Six tall sheet-metal fins stand side by side in a transformer radiator. Their long edges are free between the pipes at the ends, so they can drift out of pitch and hum with the transformer. This part ties the edges together.

Requirements:
- Fin mid-planes at 0, 55, 110, 165, 220 and 275 mm.
- Each edge is a flat welded rim of two 1.2 mm sheets, 2.4 mm thick in all. The flat band is 13.5 mm deep, with the oil space behind it.
- It is welded to both sheets of every rim. The joint should not rest on the sheets' cut edges alone.
- It sets the pitch while it is being welded.
- Outdoors, painted after welding.
- Yearly need: 12,000.

The part is a comb, and stock flat bar gives most of it. I take S235, 25 x 6 mm, sawn to 285 mm so that it runs 5 mm past the outer fins' mid-planes.

Six notches are milled across the full width at 55 mm pitch. Each is 2.6 mm wide for the 2.4 mm rim, so a fin can stray only 0.1 mm to either side before it is welded. A plain bar laid on the rims would touch only their cut edges and would leave the pitch to a fixture.

The notches are 3.5 mm deep. That laps each sheet over 25 x 3.5 = 88 mm² and stays well inside the 13.5 mm flat band, away from the oil space. Above each notch 2.5 mm of bar remains, which keeps the comb in one piece.

The part in build123d (millimetres):

```python
"""Bracing strap, notches down, with the origin at mid-length: the brief's first fin (0 mm) is at y = -137.5."""

from build123d import *

FINS = 6
FIN_PITCH = 55
BANK = (FINS - 1) * FIN_PITCH
SHEET = 1.2
NOTCH = 2 * SHEET + 0.2  # one for each rim: it sets the pitch and laps the sheets for the weld
STRAP_WIDTH = 25
STRAP_T = 6
STRAP_OVER = 5
STRAP_SUNK = 3.5
BRACE_LENGTH = BANK + 2 * STRAP_OVER
UP = (Align.CENTER, Align.CENTER, Align.MIN)

with BuildPart() as strap:
    Box(STRAP_WIDTH, BRACE_LENGTH, STRAP_T, align=UP)
    with GridLocations(0, FIN_PITCH, 1, FINS):
        Box(STRAP_WIDTH, NOTCH, STRAP_SUNK, align=UP, mode=Mode.SUBTRACT)

result = strap.part
```
